The body of a hand winch for boat trailers carries three cross axes, given here as distance towards the boat from the front mounting holes, then height above the mounting face: an M8 bolt at -1.5/72 mm, a crank shaft at 30/46 and an M10 drum bolt at 100/93. Each bolt clamps an 84 mm long tube between the body's sides, and the shaft runs in flanged bushes pressed in from inside, 22 mm outside diameter at the crank side and 20 mm at the other; a drum 141 mm across turns between the sides and is pulled towards the boat with 4.4 kN, at worst close to one side, while a spring hook pulls up with 100 N at 0/9.5, 36.4 mm from the middle towards the crank. The post offers holes for M8 or 3/8 inch bolts, two 38 to 44 mm apart and one on the centre line 80 to 92 mm further on; it lives outdoors, and 50,000 are needed a year.

Two sides that must stay parallel and in line, 50,000 times a year, call for one pressing: floor, cheeks and a 12 mm front lip from 3 mm S355, with inside bends of one thickness. The bush seats are reamed in line after forming.

The drum's ear has a radius of 15 mm, which leaves 9.9 mm round the bolt hole. With a rope close to one flange, that cheek takes about 3.6 kN, or 3600/(10 × 3) = 120 MPa of bearing pressure.

Two cross slots and one long slot, all 10.2 mm wide, cover the spread of the post's holes. The floor's middle is raised by 2.5 mm.

The spring needs no extra bracket. A lug 5 mm high is lanced from the crank-side cheek and bent in by 60 degrees, with a notch underneath for the hook. Its inside radius of 6 mm keeps the outer skin's stretch to 3/(2 × 6 + 3) = 20%.

The model, in CadQuery:

```python
"""Frame. The spring's lug is lanced inward; its hook lies in the notch on the lug's underside.

x runs from the middle towards the crank, whose cheek is the near one, and z up from the mounting face.
y runs towards the boat from the cheeks' front edge; the front mounting slots, from which the brief measures, lie at y = 12.
"""

from math import asin, atan2, cos, degrees, hypot, radians, sin, tan
import cadquery as cq

PIVOT, SHAFT, DRUM = (10.5, 72), (42, 46), (112, 93)
WIDTH, PLATE, BEND_R = 90, 3, 3
INNER = WIDTH / 2 - PLATE
DRUM_EAR_R = 15
LENGTH = DRUM[0] + DRUM_EAR_R
LIP_REACH, LIP_TOP, LIP_CORNER, LIP_BLEND = 9, 12, 10, 6
PANEL_W, PANEL_L, PANEL_Y, PANEL_CORNER = 52, 52, 50, 5  # the floor's raised middle
PANEL_H, PANEL_SLOPE, PANEL_BLEND = 2.5, 35, 1.5
MOUNT_D = 10.2  # for three M8 or 3/8 inch bolts, one in each slot, with washers 20 to 21 across
SLOT_X, SLOT_Y, SLOT_L = 20.5, 12, 15.5
BASE_HOLES = ((14, MOUNT_D), (33, 9))  # y, diameter
REAR_SLOT_Y, REAR_SLOT_L = 98, 26
LUG_Y, LUG_Z, LUG_H = 12, 8, 5  # lanced from the near cheek, for the pawl spring's hook
LUG_R, LUG_ANGLE = 2 * PLATE, 60
LUG_TIP, LUG_NOTCH = 3.5, 3
LUG_BEND = radians(LUG_ANGLE) * (LUG_R + PLATE / 2)
DRUM_BOLT, RATCHET_BOLT, BOLT_PLAY = 10, 8, 0.2
NEAR_BORE = 16
FAR_BORE = 14
BUSH_WALL = 3
NEAR_SEAT = NEAR_BORE + 2 * BUSH_WALL
FAR_SEAT = FAR_BORE + 2 * BUSH_WALL
PAWL_T = 5
PAWL_X = 29
LINK_T = 1.2
LINK_BEND = 1.8
LINK_X = PAWL_X + PAWL_T + LINK_BEND
SPRING_X = LINK_X + LINK_T / 2
LUG_RUN = (INNER - LUG_R + (LUG_R + PLATE / 2) * cos(radians(LUG_ANGLE)) - SPRING_X) / sin(radians(LUG_ANGLE))  # from the lug's bend to the hook
LUG_ROOT = LUG_Y - (LUG_R + PLATE / 2) * sin(radians(LUG_ANGLE)) - LUG_RUN * cos(radians(LUG_ANGLE))


def rounded(corners):
    """A face through (x, y, radius) corners."""
    face = cq.Sketch().polygon([c[:2] for c in corners + corners[:1]])
    for x, y, r in corners:
        if r:
            face = face.reset().vertices(cq.selectors.NearestToPointSelector((x, y, 0))).fillet(r)
    return face.reset()


def tray(inset):
    """The solid that the frame's skin wraps, inset from its outside: 0 is the die, PLATE the punch."""
    grow = inset * tan(radians(PANEL_SLOPE / 2))
    outline = cq.Sketch().rect(PANEL_W + 2 * grow, PANEL_L + 2 * grow).vertices().fillet(PANEL_CORNER + grow).reset()
    panel = (
        cq.Workplane("XY", origin=(0, PANEL_Y, inset))
        .placeSketch(outline)
        .extrude(PANEL_H, taper=90 - PANEL_SLOPE)
    )
    body = (
        cq.Workplane("XY", origin=(0, inset - LIP_REACH, inset))
        .box(WIDTH - 2 * inset, LENGTH + 10 + LIP_REACH - inset, 120 - inset, centered=(True, False, False))
        .edges("|Z").edges("<Y").fillet(LIP_CORNER - inset)
        .faces("<Z").edges("not >Y").fillet(BEND_R + PLATE - inset)
        .cut(panel)
    )
    rim = body.faces("<Z").val().innerWires()[0].Edges()
    body = body.newObject(rim).fillet(PANEL_BLEND + PLATE - inset)
    return (
        body.faces(cq.selectors.NearestToPointSelector((0, PANEL_Y, inset + PANEL_H)))
        .edges()
        .fillet(PANEL_BLEND + inset)
    )


def cheek_holes(way):
    """(centre, diameter) in the near cheek (1) or the far one (-1); the last is the bush's seat."""
    return [(PIVOT, RATCHET_BOLT + BOLT_PLAY), (DRUM, DRUM_BOLT + BOLT_PLAY), (SHAFT, NEAR_SEAT if way > 0 else FAR_SEAT)]


def frame_pressing():
    run, rise = DRUM[0] - PIVOT[0], DRUM[1] - PIVOT[1]
    slope = degrees(atan2(rise, run) + asin((DRUM_EAR_R - PIVOT[0]) / hypot(run, rise)))
    front_top = PIVOT[1] + PIVOT[0] * tan(radians(45 - slope / 2))
    rear_top = front_top + LENGTH * tan(radians(slope))
    side = rounded([(-LIP_REACH - 1, -1, 0), (LENGTH, -1, 0), (LENGTH, rear_top, DRUM_EAR_R), (0, front_top, PIVOT[0]), (0, LIP_TOP, LIP_BLEND), (-LIP_REACH - 1, LIP_TOP, 0)])
    die, punch = tray(0), tray(PLATE)
    frame = die.cut(punch).intersect(cq.Workplane("YZ").placeSketch(side).extrude(WIDTH, both=True))

    holes = cq.Workplane("XY").pushPoints([(-SLOT_X, SLOT_Y), (SLOT_X, SLOT_Y)]).slot2D(SLOT_L, MOUNT_D)
    for y, d in BASE_HOLES:
        holes = holes.pushPoints([(0, y)]).circle(d / 2)
    holes = holes.pushPoints([(0, REAR_SLOT_Y)]).slot2D(REAR_SLOT_L, MOUNT_D, 90)
    frame = frame.cut(holes.extrude(LIP_TOP))

    for way in (1, -1):
        for centre, d in cheek_holes(way):
            bore = cq.Workplane("YZ", origin=(way * INNER, 0, 0)).pushPoints([centre]).circle(d / 2)
            frame = frame.cut(bore.extrude(PLATE, both=True))
    return frame


pressing = frame_pressing()

window = (
    cq.Workplane("YZ", origin=(INNER, LUG_ROOT, LUG_Z))
    .rect(LUG_BEND + LUG_RUN + LUG_TIP, LUG_H, centered=False)
    .extrude(PLATE)
    .cut(
        cq.Workplane("YZ", origin=(INNER, LUG_ROOT + LUG_BEND + LUG_RUN, LUG_Z))
        .circle(LUG_NOTCH / 2)
        .extrude(PLATE)
    )
)

turn = radians(LUG_ANGLE)
outer = LUG_R + PLATE
lug = (
    cq.Workplane("XY", origin=(INNER - LUG_R, LUG_ROOT, LUG_Z))
    .moveTo(LUG_R, 0)
    .lineTo(outer, 0)
    .threePointArc((outer * cos(turn / 2), outer * sin(turn / 2)), (outer * cos(turn), outer * sin(turn)))
    .polarLine(LUG_RUN + LUG_TIP, 90 + LUG_ANGLE)
    .polarLine(PLATE, 180 + LUG_ANGLE)
    .lineTo(LUG_R * cos(turn), LUG_R * sin(turn))
    .threePointArc((LUG_R * cos(turn / 2), LUG_R * sin(turn / 2)), (LUG_R, 0))
    .close()
    .extrude(LUG_H)
)

notch = (
    cq.Workplane(cq.Plane(origin=(SPRING_X, LUG_Y, LUG_Z), xDir=(0, 0, 1), normal=(cos(turn), sin(turn), 0)))
    .circle(LUG_NOTCH / 2)
    .extrude(PLATE / 2, both=True)
)

result = pressing.cut(window).union(lug).cut(notch)
```
